- Closes the front end of a servo motor's rotor core, and gives the balancing machine somewhere to correct the rotor.
- Shaft: a 33 mm seat, 4.8 mm long, in the 5 mm between a 36 mm collar and the core's face. The ring comes on from the rear, over a 32 mm seat 86 mm long that it must not scrape.
- Magnets slide past it onto the core afterwards, at a radius of 36 mm. They end level with the core's face, and stray flux there should stay low.
- It must stay tight at 4,500 rpm and 100 °C.
- The rotor has ten poles. 12,000 a year.

Aluminium suits a ring beside magnets: it is not magnetic, so it doesn't short their flux at the core's end. I turn it from 6061-T6 and drill it.

It fills the 5 mm between collar and core. The outside is 71.5 mm, 0.25 mm inside the magnets' path on each side.

The bore is 32.92 mm. That passes the 32 mm seat freely and grips the 33 mm one with 0.08 mm. Aluminium grows more than steel, by about 0.03 mm on this diameter at 100 °C, so some 0.05 mm of grip is left.

Ten holes of 5 mm go through on a 58 mm circle, one every 36°. A brass pin that fills one weighs about 0.83 g and corrects 24 g mm. The edges on the collar's side have 0.5 mm chamfers.

The model, in CadQuery:

```python
"""Front balance ring."""

import cadquery as cq

LEAD = 0.5
POLES = 10
CORE_SEAT_D = 32
RING_D, RING_T, RING_PRESS, BALANCE_D, BALANCE_PCD = 71.5, 5, 0.08, 5, 58
RING_SEAT_D = CORE_SEAT_D + 1  # the front ring passes freely over the core's seat

ring = (
    cq.Workplane("XY")
    .circle(RING_D / 2)
    .circle((RING_SEAT_D - RING_PRESS) / 2)
    .extrude(RING_T)
    .faces(">Z")
    .edges()
    .chamfer(LEAD)
    .faces(">Z")
    .workplane(origin=(0, 0, RING_T))
    .polarArray(BALANCE_PCD / 2, 0, 360, POLES)
    .hole(BALANCE_D)
)

result = ring
```
